The underwater vehicle carries two lamps at its bow, where every gram has to be balanced at the stern. This is their watertight body: 10 a year, for 20 m depth (0.2 MPa), fresh and sea water.

Zero is the window's inner face; sizes run backward.
- Window: 50 mm disc, 6 thick, sealed by a 42 x 2 O-ring behind its rim.
- Bezel: holds the window, internal thread M54 x 1, reaches back to 9 mm.
- Reflector: 37.9 across, 14 long, right behind the window.
- LED board: 35 across, two M2.5 screws 27 apart, 5 W of heat from its back. With its parts and screw heads it needs 6 mm of depth. Its wires leave through the middle of its back.
- Tail cap: M42 x 1 for 7 mm, then an O-ring that seals in a 40 mm bore, 9.3 to 12 mm from the body's end.
- Cradle: 48 mm across, 32 long, centred at 48 mm, with a clamping band.

The body may reach back to 126 mm.

The LEDs' 5 W must reach the water, so the body is 6061 aluminium, turned from bar and anodised.

The cradle sets the outside at 48 mm. The bezel's thread has to lie outside the 50 mm window, so the front swells to M54. Ahead of it a 42 mm nose carries the O-ring in a 1.6 mm gap, which squeezes the 2 mm cord by a fifth.

From the front, a 38 mm bore takes the reflector and a 36 mm well the board. The board is screwed flat to a 6 mm web at 20 mm, and its heat runs through the web into the wall. A 10 mm hole in the web passes the wires.

From the back come M42 x 1 and the 40 mm sealing bore. Between web and seal the bore opens to 44 mm over 66 mm of length, which saves 47 g at the bow. The 2 mm wall left there sees 0.2 × 24 / 2 = 2.4 MPa. The body is 110 mm long, inside the 126 allowed.

The model, in CadQuery:

```python
"""Lamp body."""

import cadquery as cq

SIDES = (-1, 1)
POD_BORE = 40
POD_THREAD = 42
FINE = 1
SPIGOT_L = 15
SPIGOT_THREAD = 7
THREAD_RELIEF = 2
SOCKET_THREAD = SPIGOT_THREAD + 0.5

LAMP_D = 48
LAMP_L = 110
BEZEL_THREAD = 54
COLLAR_L = 9
WINDOW_SEAT = 42
WINDOW_GAP = 1.6
OPTIC_BORE, OPTIC_DEEP, WELL_D, WELL_DEEP, WEB_T, WEB_HOLE, OPTIC_SCREW_R = 38, 14, 36, 20, 6, 10, 13.5
LAMP_HOLLOW = (44, SPIGOT_L + 2 - LAMP_L, -WELL_DEEP - WEB_T - 1)  # lightens the bow

web = -WELL_DEEP - WEB_T
step = -LAMP_L + SOCKET_THREAD
hollow_d, hollow_start, hollow_end = LAMP_HOLLOW

outside = [
    (LAMP_D, -LAMP_L, 0.8),
    (LAMP_D, -COLLAR_L),
    (BEZEL_THREAD, -COLLAR_L, 0.7),
    (BEZEL_THREAD, -WINDOW_GAP, 0.7),
    (WINDOW_SEAT, -WINDOW_GAP),
    (WINDOW_SEAT, 0, 0.2),
]
inside = [
    # M42 x 1, then a lead-in to the O-ring's bore
    (POD_THREAD, -LAMP_L, 0.3),
    (POD_THREAD, step - THREAD_RELIEF),
    (POD_THREAD + 0.3, step - THREAD_RELIEF),
    (POD_THREAD + 0.3, step),
    (POD_THREAD - FINE, step),
    (POD_BORE, step + 1.2),
    (POD_BORE, hollow_start),
    (hollow_d, hollow_start),
    (hollow_d, hollow_end),
    (POD_BORE, hollow_end),
    (POD_BORE, web),
    (WEB_HOLE, web),
    (WEB_HOLE, -WELL_DEEP),
    (WELL_D, -WELL_DEEP),
    (WELL_D, -OPTIC_DEEP),
    (OPTIC_BORE, -OPTIC_DEEP),
    (OPTIC_BORE, 0, 0.3),
]


def broken(points):
    """A closed run of (diameter, z, chamfer) as (radius, z), each chamfer replaced by its two ends."""
    plain = [cq.Vector(p[0] / 2, p[1]) for p in points]
    corners = []
    for k, (point, here) in enumerate(zip(points, plain)):
        if len(point) > 2:
            corners += [here + (plain[(k + side) % len(plain)] - here).normalized() * point[2] for side in SIDES]
        else:
            corners.append(here)
    return [(p.x, p.y) for p in corners]


body = (
    cq.Workplane("XZ")
    .polyline(broken(outside + inside[::-1]))
    .close()
    .revolve(360, (0, 0, 0), (0, 1, 0))
)

optic_holes = (
    cq.Workplane("XY", origin=(0, 0, -WELL_DEEP))
    .pushPoints([(side * OPTIC_SCREW_R, 0) for side in SIDES])
    .circle(2.5 / 2)
    .extrude(-(WEB_T + 1))
)

result = body.cut(optic_holes)
```
